- Holds a plastic hose guide on a round steel tube, in the moving joint of a vehicle. The guide leans 38° to the left.
- All heights count from the tube's axis, along the guide's midline. The tube is 108 mm across.
- The guide is a block 30 mm thick along the tube. Its flat base lies 59 mm high, 5 mm off the tube. Two M8 × 40 screws with 1.6 mm washers pass through it, 58 mm each side of its midline and 71 mm high.
- Its opening for the hoses is centred 127 mm high. With its rounded mouth it comes down to 67 mm on the midline, and no edge may stand up into it there.
- Twelve hoses and cables slide through. Allow 500 N of drag along the tube.
- Mud and rain; two pieces a year.

The guide needs two threads beside its opening and nothing under the hoses, so the tab is a low saddle with two ears. It is laser-cut from 10 mm S355, tapped, and welded to the tube.

The foot is cut to the tube's own 54 mm radius and spans 100° of it, which gives 94 mm of weld on each face. The fillets' legs stay at 4 mm, since a larger one would meet the guide's base. The ears rise to 82 mm round the M8 holes. Between them the edge drops to 66 mm, 1 mm below the guide's mouth. Toward the mouth's lower corners, though, the ears stand up to 4 mm inside its rounded rim, and a hose that leaves there at more than about 22° rubs on steel. So the tab's top edge, on the side away from the guide, must be rounded to 2 mm before the tab is welded on.

After guide and washer, 8.4 mm of screw remain for the thread, and the 10 mm plate takes all of it.

The drag bends the ears most at their holes: 500 N × 56 mm on 39 × 10 mm of steel is about 43 MPa.

The part in build123d (millimetres):

```python
"""Tube tab. The origin is the middle of the guide's opening, 127 mm above the tube's axis; y points away from the tube, z along it."""

import math
from build123d import *

SPINE_D = 108
THROAT = (120, 96, 36)
THROAT_ROUND = 12
FAIRLEAD_BASE, FAIRLEAD_BOLTS, TAB_T = 68, [(u, -56) for u in (-58, 58)], 10  # from the middle of the opening


def outline(points, plane=Plane.XY):
    """A face through the corners (u, v), or (u, v, radius) where one is rounded."""
    spots, turns = [Vector(p[0], p[1]) for p in points], []
    for k, p in enumerate(points):
        here, radius = spots[k], p[2] if len(p) > 2 else 0
        a, b = (spots[k - 1] - here).normalized(), (spots[(k + 1) % len(spots)] - here).normalized()
        half = math.acos(max(-1, min(1, a.dot(b)))) / 2
        leg = radius / math.tan(half) if radius else 0
        turns.append([here + a * leg, here + (a + b).normalized() * (radius / math.sin(half) - radius), here + b * leg] if radius else [here])
    edges = []
    for turn, following in zip(turns, turns[1:] + turns[:1]):
        edges += [Edge.make_three_point_arc(*turn)] if len(turn) == 3 else []
        edges += [Edge.make_line(turn[-1], following[0])] if (following[0] - turn[-1]).length > 1e-6 else []
    face = Face(Wire(edges))
    return plane * (face if face.normal_at().Z > 0 else -face)


def disc(d, at=(0, 0), bore=0, plane=Plane.XY):
    rims = [Wire.make_circle(size / 2, Plane((*at, 0))) for size in (d, bore) if size]
    return plane * Face(rims[0], rims[1:])


def turned_by(point, degrees):
    c, s = math.cos(math.radians(degrees)), math.sin(math.radians(degrees))
    return point[0] * c - point[1] * s, point[0] * s + point[1] * c


UP = (0, 0, 1)


def plate(face, t, holes=()):
    """A flat piece with through holes (u, v, d)."""
    with BuildPart() as piece:
        extrude(face, t, dir=UP)
        for u, v, d in holes:
            with Locations((u, v, t)):
                Hole(d / 2)
    return piece.part


def sized(d, spots):
    return [(u, v, d) for u, v in spots]


TUBE_FAIRLEAD_R = SPINE_D / 2 + 5 + FAIRLEAD_BASE


def guide_tab(foot):
    """Two tapped ears, which stay behind the guide's rounding; the foot runs from left to right."""
    (u, v), under = FAIRLEAD_BOLTS[1], -THROAT[1] / 2 - THROAT_ROUND - 1
    ear = [(u + 11, v - 12, 8), (u + 11, v + 11, 8), (u - 5, v + 11, 8), (u - 22, under, 20)]
    return outline(foot + ear + [(-u, v, r) for u, v, r in ear[::-1]])


u, v = turned_by((0, SPINE_D / 2), -50)
face = guide_tab([(-u, v - TUBE_FAIRLEAD_R), (u, v - TUBE_FAIRLEAD_R)]) - disc(SPINE_D, (0, -TUBE_FAIRLEAD_R))

result = plate(face, TAB_T, sized(8, FAIRLEAD_BOLTS))
```
